At the wrist of a measuring glove, ten fine leads in a soft braid meet one cable to the desk. This part is the lower half of the housing there. Datum: the housing's centre on the cuff, x toward the little finger.

- The braid, 5.2 mm across, comes in from minus x; the cable, 5.5 mm, leaves toward plus x. Both axes lie 5 mm above the cuff, level with the joint to the cover.
- A circuit board, 12 (along x) × 14.4 × 0.8 mm, is centred at x = -2 with its top at that joint. Wires turn beneath it and need 2.9 mm.
- The cover's four pegs reach 1.2 mm down, with outer faces at x = -14.7 and 12.7, y = ±6.2.
- Its 2.2 mm tapping screws stand at x = -18 and 17, y = ±5.2, and reach down to 0.9 mm.
- The fabric cuff is flat only from x = -19 to 4.
- Tugs on either cable must go into the cuff, not the solder joints.
- 50 a year.

Tugs must end in the cuff, so the base both grips the cables and is sewn down. Eight 1.2 mm holes in its 1.2 mm floor take the thread. They lie between x = -13 and 2, within the flat of the cuff.

Fifty a year with ribs, ledges and half-round channels suit sintered PA12, printed floor down without a mould.

The tray is 42 × 16.5 × 5 mm. Its room, 28 × 13 mm, leaves 0.3 mm round the cover's pegs. A rebate 0.8 mm deep carries the board by its two ends, at plus and minus y, and leaves 3 mm below it for wires.

Each cable lies in a half-round channel with a flared mouth. One rib with a 4.8 mm bore bites the braid by 0.2 mm. Two with a 4.7 mm bore bite the firmer cable by 0.4 mm, since that one takes the hard tugs. The 1.75 mm screw pilots stand on both sides of each channel, so the clamping force falls on the ribs.

CAD program (build123d, mm):

```python
"""Junction base. Sewn to the cuff through its floor. The board lies in a rebate, level with the rim."""

from build123d import *

LEAD_IN = 0.3
SEW_D = 1.2
BRAID_D = 5.2
CABLE_D = 5.5
JUNCTION = (42, 16.5, 9.4)
JUNCTION_CORNER = 2.5
JUNCTION_SPLIT, JUNCTION_FLOOR = 5, 1.2  # the halves meet on the cables' axis
JUNCTION_ROOM, JUNCTION_MIDDLE = (28, 13), -1
GRIPS = [(-1, BRAID_D, 4.8, (-18,)), (1, CABLE_D, 4.7, (15, 18.5))]  # each end clamps its cable: side, cable, the bore of the ribs that bite it, and their x
GRIP_RIB = 1.2
JUNCTION_SCREWS = [(x, y) for x in (-18, 17) for y in (-5.2, 5.2)]
JUNCTION_PILOT = 1.75
JUNCTION_SEWN = [(x, y) for x in (-13, -10, -1, 2) for y in (-4.5, 4.5)]  # six turns of bonded nylon go through each pair of holes and the cuff
STRIP, STRIP_THICK, STRIP_AT = (12, 14.4), 0.8, -2  # the board on which the leads meet the main cable
PRINT_PLAY = 0.3


def cable_ways(z):
    """The two cable ways of the junction, whose axis lies at this height; the ribs that are left standing in them bite into the cables."""
    with BuildPart() as ways:
        with BuildSketch(Plane.XY.offset(z)):
            for side, cable, bite, ribs_at in GRIPS:
                end, inner, r = side * JUNCTION[0] / 2, JUNCTION_MIDDLE + side * JUNCTION_ROOM[0] / 2, (cable + PRINT_PLAY) / 2
                outline = [(end, 0), (end, r + 2 * LEAD_IN), (end - side * 2 * LEAD_IN, r), (inner, r), (inner, 0)]
                Polygon(*outline[::side], align=None)
                with Locations(*[(x, bite / 2) for x in ribs_at]):
                    Rectangle(GRIP_RIB, r, align=(Align.CENTER, Align.MIN), mode=Mode.SUBTRACT)
        revolve(axis=Axis((0, 0, z), (1, 0, 0)))
    return ways.part


with BuildPart() as base:
    with BuildSketch():
        RectangleRounded(*JUNCTION[:2], JUNCTION_CORNER)
    extrude(amount=JUNCTION_SPLIT)
    chamfer(base.edges().group_by(Axis.Z)[0], LEAD_IN)
    with Locations((JUNCTION_MIDDLE, 0, JUNCTION_FLOOR)):
        Box(*JUNCTION_ROOM, JUNCTION[2], align=(Align.CENTER, Align.CENTER, Align.MIN), mode=Mode.SUBTRACT)
    with Locations((STRIP_AT, 0, JUNCTION_SPLIT)):
        Box(*(size + 0.5 for size in STRIP), 2 * STRIP_THICK, mode=Mode.SUBTRACT)
    add(cable_ways(JUNCTION_SPLIT), mode=Mode.SUBTRACT)
    with Locations(*[(x, y, JUNCTION_SPLIT) for x, y in JUNCTION_SCREWS]):
        CounterSinkHole(JUNCTION_PILOT / 2, JUNCTION_PILOT / 2 + LEAD_IN, counter_sink_angle=90)
    with Locations(*[(x, y, JUNCTION_FLOOR) for x, y in JUNCTION_SEWN]):
        Hole(SEW_D / 2, JUNCTION_FLOOR)

result = base.part
```
